This lid houses and cools a 720 W motor controller. Datum: seam plane and box centre; x runs to the front, z up.

- Base: 106 × 78 mm, four M4 threads at ±45, ±32.5. Its locating lips reach x = 47.2 and y = ±35.7, 2 mm above the seam. The lid stands on the base's corners; a foam gasket, squeezed to 1 mm, seals the rest of the seam and passes inside the screws.
- Power board, 89 × 66, with its corners notched beyond x = ±39 and y = ±26.5: upper face at z = 36, four M3 standoff studs at x = 17 and -28.5, y = ±29. Its transistors heat an area of 40 × 46 centred at x = -11, through a pad squeezed to 0.8 mm.
- Front: two M16 × 1.5 cable glands at y = ±20, z = 14; an M10 × 0.75 socket at y = 0, z = 28.
- Rear: a 34 × 20 opening at z = 22.5, with a 74 × 37 cover on four M3 screws at ±23, ±13.5.

Height is free up to 70 mm. IP54, vibration, 2,000 a year.

Fins, posts and screw columns in one closed hood suit die casting, in A380 with 2° of draft outside; only functional faces are milled.

The roof's top is at 44 mm and 3 mm thick. Ten fins stand 10 mm high at 5.5 mm pitch. Two lower, shorter ones outside them leave room for the lid screws. Below, a land reaches down to z = 36.8, which leaves the pad its 0.8 mm. Four ribbed posts end at z = 36 for the board, with blind threads that don't pierce the roof.

Side walls are 3 mm at the seam. The end walls are 5.5 mm, because they carry threads: after spot-facing, the glands still have 4.9 mm, about three turns. The rear wall is milled flat for the cover's gasket.

Columns in the corners guide the lid screws. Their holes are cored from both ends, 5.4 mm narrowing to 4.3 mm in the middle. That leaves a bare M4 head, which bears to 6.5 mm, only about 10 mm² of roof: the usual 4 kN of preload would press it with some 390 MPa, and A380 yields at about 160. So a 9 × 0.8 mm steel washer lies under each head, which brings this down to about 100 MPa. It clears the fins and stays 0.4 mm inside the roof's edge, and an M4 × 55 screw still reaches 10 mm below the seam.

The model, in FreeCAD:

```python
"""Controller shell. z = 0 is the seam; names that end in _UP are heights above the motor's axis, which lies 54 below it."""

import math
import FreeCAD as App
import Part
from FreeCAD import Vector

PITCH = {3: 0.5, 4: 0.7, 5: 0.8, 6: 1.0}
CAST_STOCK, CAST_R = 0.5, 0.8  # left on the die castings' machined faces; their inside corners
BOX_L = 106
BOX_W = 78
BOX_R = 4
BOX_DRAFT = 2
SEAM_UP = 54
SHELL_H = 44
SIDE_WALL = 3
END_WALL = 5.5
ROOF = 3
ROOM_R = 2
ROOM_DRAFT = 1.5
FINS, FIN_PITCH, FIN_H, FIN_ROOT, FIN_TIP, FIN_FRONT_R, FIN_REAR_R = 12, 5.5, 10, 3, 2, 9, 3
OUTER_FIN_H, OUTER_FIN_L = 7.5, 78
LID_SCREW = (45, 32.5)
COLUMN_D = 9
COLUMN_HOLE = (5.4, 4.3)
GLAND_Y = 20
GLAND_UP = 68
GLAND_M = 16
GLAND_SPOT_D = 23
GLAND_SEAT_X = 52  # from the box's middle
SERVICE_UP = 82
SERVICE_M = 10
SERVICE_SPOT_D = 14
SERVICE_SEAT_X = 51.6
HATCH_UP = 76.5
HATCH_SEAT_X = -51.1
HATCH_LEDGE_UP = 57
HATCH_WINDOW = (34, 20)
HATCH_SCREW = (23, 13.5)
LAND, LAND_X, POST_H, POST_D, POST_THREAD = (40, 46), -11, 5, 7, 5.2
PAD_GAP = 0.8
POSTS = [(x, side * 29) for x in (17, -28.5) for side in (1, -1)]
POST_Z = SHELL_H - ROOF - POST_H


def slope(angle):
    return math.tan(math.radians(angle))


def four(x, y):
    return [(x, y), (-x, y), (-x, -y), (x, -y)]


SLOT_R = 3.2  # corners of the service window


def outline(corners):
    """A closed wire through (point, radius) corners; radius 0 leaves a corner sharp."""
    ends = []
    for i, (p, r) in enumerate(corners):
        if not r:
            ends.append((p, None, p))
            continue
        a = (corners[i - 1][0] - p).normalize()
        b = (corners[(i + 1) % len(corners)][0] - p).normalize()
        half = a.getAngle(b) / 2
        setback = r / math.tan(half)
        middle = p + (a + b).normalize() * (r / math.sin(half) - r)
        ends.append((p + a * setback, middle, p + b * setback))
    edges = []
    for i, (start, middle, end) in enumerate(ends):
        edges.append(Part.LineSegment(ends[i - 1][2], start).toShape())
        if middle is not None:
            edges.append(Part.Arc(start, middle, end).toShape())
    return Part.Wire(edges)


def tapered_block(x, y, z, length, width, r, height, taper):
    """A block centred on x, y that starts at z and narrows along its height."""
    inset = abs(height) * slope(taper)
    wires = []
    for level, d in ((z, 0), (z + height, inset)):
        wires.append(outline([(Vector(x + dx, y + dy, level), r and r - d)
                              for dx, dy in four(length / 2 - d, width / 2 - d)]))
    return Part.makeLoft(wires, True, True)


def drilled_depth(m, thread):
    return round(thread + 1.5 * PITCH[m] + 0.1, 1)


def tapped(m, thread, start):
    """A blind tapped hole, upward from its start."""
    return [Part.makeCylinder(m / 2, thread, start),
            Part.makeCylinder((m - PITCH[m]) / 2, drilled_depth(m, thread), start)]


def room_outline(z, inset=0, column=COLUMN_D):
    """The room inside base and shell, with a screw column in each corner."""
    wall_x, wall_y = BOX_L / 2 - END_WALL - inset, BOX_W / 2 - SIDE_WALL - inset
    column_x, column_y = LID_SCREW[0] - column / 2 - inset, LID_SCREW[1] - column / 2 - inset
    quarter = [(wall_x, column_y, ROOM_R - inset),
               (column_x, column_y, column / 2 + inset),
               (column_x, wall_y, ROOM_R - inset)]
    corners = quarter + [(-x, y, r) for x, y, r in reversed(quarter)]
    corners += [(-x, -y, r) for x, y, r in quarter] + [(x, -y, r) for x, y, r in reversed(quarter)]
    return outline([(Vector(x, y, z), r) for x, y, r in corners])


def cored_room(z, depth, angle):
    """A cast room with draft and a rounded floor edge."""
    core = Part.makeLoft([room_outline(z), room_outline(z + depth, depth * slope(angle))], True, True)
    return core.makeFillet(CAST_R, [e for e in core.Edges if abs(e.CenterOfMass.z - z - depth) < 0.001])


def round_roots(part, z, spots, reach):
    """Rounds the inside corners of a casting where the bosses at these spots stand on the floor at height z."""
    edges = []
    for e in part.Edges:
        c = e.CenterOfMass
        if abs(c.z - z) < 0.001 and any(math.hypot(c.x - x, c.y - y) < reach for x, y in spots):
            edges.append(e)
    return part.makeFillet(CAST_R, edges)


def boss(d, low, high, draft, spots):
    """Cast bosses or cored holes of diameter d at low, that narrow toward high."""
    radii = (d / 2, d / 2 - abs(high - low) * slope(draft))
    if high < low:
        radii = radii[::-1]
    return [Part.makeCone(radii[0], radii[1], abs(high - low), Vector(x, y, min(low, high))) for x, y in spots]


def fin_comb():
    """The section of the roof with its fins, seen along x."""
    points = [(-BOX_W / 2, SHELL_H)]
    for k in range(FINS):
        y, top = (k - (FINS - 1) / 2) * FIN_PITCH, SHELL_H + (OUTER_FIN_H if k in (0, FINS - 1) else FIN_H)
        points += [(y - FIN_ROOT / 2, SHELL_H), (y - FIN_TIP / 2, top), (y + FIN_TIP / 2, top), (y + FIN_ROOT / 2, SHELL_H)]
    points += [(BOX_W / 2, SHELL_H), (BOX_W / 2 + 1, -2), (-BOX_W / 2 - 1, -2)]
    return Part.Face(outline([(Vector(-BOX_L, y, z), 0.8 if abs(y) < BOX_W / 2 - 1 else 0) for y, z in points]))


def shell_casting():
    s, lean = CAST_STOCK, slope(BOX_DRAFT)
    ceiling = SHELL_H - ROOF
    casting = tapered_block(0, 0, -s, BOX_L, BOX_W, BOX_R, SHELL_H + FIN_H + s + 1, BOX_DRAFT)

    # the fins' ends are rounded, more in front
    top, half = SHELL_H + FIN_H + 0.01, BOX_L / 2 - (SHELL_H + s) * lean - 0.2
    side = [(-BOX_L, -2, 0), (BOX_L, -2, 0), (BOX_L, SHELL_H, 0), (half, SHELL_H, 0),
            (half - FIN_H * lean, top, FIN_FRONT_R), (-half + FIN_H * lean, top, FIN_REAR_R),
            (-half, SHELL_H, 0), (-BOX_L, SHELL_H, 0)]
    side = Part.Face(outline([(Vector(x, -BOX_W, z), r) for x, z, r in side]))
    casting = casting.common(side.extrude(Vector(0, 2 * BOX_W, 0)))
    casting = casting.common(fin_comb().extrude(Vector(2 * BOX_L, 0, 0))).removeSplitter()

    # the outer fins stop short of the lid screws
    for x, y in four(OUTER_FIN_L / 2 + 10, (FINS - 2) / 2 * FIN_PITCH + 10):
        casting = casting.cut(tapered_block(x, y, SHELL_H, 20, 20, 0, FIN_H, -BOX_DRAFT * 2))
    casting = casting.cut(cored_room(-s, ceiling + s, ROOM_DRAFT)).removeSplitter()

    # cooling land behind the transistors
    land = tapered_block(LAND_X, 0, ceiling, LAND[0] + 1, LAND[1] + 1, 2, PAD_GAP - POST_H - s, 5)
    casting = casting.fuse(land).removeSplitter()
    casting = round_roots(casting, ceiling, [(LAND_X, 0)], 32)

    for post in boss(POST_D + 1, ceiling, POST_Z - s, 5, POSTS):
        casting = casting.fuse(post)
    casting = casting.removeSplitter()
    # a rib ties each of the boards' posts to the wall
    for x, y in POSTS:
        rib_y = y + math.copysign(POST_D / 2 + 1, y)
        casting = casting.fuse(tapered_block(x, rib_y, ceiling, ROOF, POST_D - 2, 0, 1.5 - POST_H, 5))
    casting = casting.removeSplitter()
    casting = round_roots(casting, ceiling, POSTS, 5)

    for end in (-s, SHELL_H):  # the lid screws' holes are cored from both ends; a 9 mm washer under each head spreads its load on the roof
        angle = math.degrees(math.atan((COLUMN_HOLE[0] - COLUMN_HOLE[1]) / 2 / abs(end - SHELL_H / 2)))
        for hole in boss(COLUMN_HOLE[0], end, SHELL_H / 2, angle, four(*LID_SCREW)):
            casting = casting.cut(hole)
    return casting


PORT_DEPTH = 8.5  # of the threads for glands and socket

shell = shell_casting()
shell = shell.cut(Part.makeBox(2 * BOX_L, 2 * BOX_W, 10, Vector(-BOX_L, -BOX_W, -10)))

cuts = [Part.makeBox(LAND[0] + 2, LAND[1] + 2, 1,
                     Vector(LAND_X - LAND[0] / 2 - 1, -LAND[1] / 2 - 1, POST_Z + PAD_GAP - 1))]
for x, y in POSTS:
    cuts.append(Part.makeCylinder((POST_D + 1) / 2, 1, Vector(x, y, POST_Z - 1)))
    cuts += tapped(3, POST_THREAD, Vector(x, y, POST_Z))

ports = [(GLAND_SEAT_X, side * GLAND_Y, GLAND_UP, GLAND_M, GLAND_SPOT_D) for side in (1, -1)] + [(SERVICE_SEAT_X, 0, SERVICE_UP, SERVICE_M, SERVICE_SPOT_D)]
for x, y, up, thread, spot in ports:
    seat = Vector(x, y, up - SEAM_UP)
    cuts.append(Part.makeCylinder(thread / 2, PORT_DEPTH, seat, Vector(-1, 0, 0)))
    cuts.append(Part.makeCylinder(spot / 2, 2, seat, Vector(1, 0, 0)))

# the service cover's seat
cuts.append(Part.makeBox(3, BOX_W, SHELL_H + FIN_H, Vector(HATCH_SEAT_X - 3, -BOX_W / 2, HATCH_LEDGE_UP - SEAM_UP)))
hatch_z = HATCH_UP - SEAM_UP
window = outline([(Vector(HATCH_SEAT_X, y, hatch_z + z), SLOT_R)
                  for y, z in four(HATCH_WINDOW[0] / 2, HATCH_WINDOW[1] / 2)])
cuts.append(Part.Face(window).extrude(Vector(END_WALL + 1, 0, 0)))
for y, z in four(*HATCH_SCREW):
    cuts.append(Part.makeCylinder(3 / 2, END_WALL + 1, Vector(HATCH_SEAT_X, y, hatch_z + z), Vector(1, 0, 0)))

for tool in cuts:
    shell = shell.cut(tool)

result = shell.removeSplitter()
Part.show(result)
```
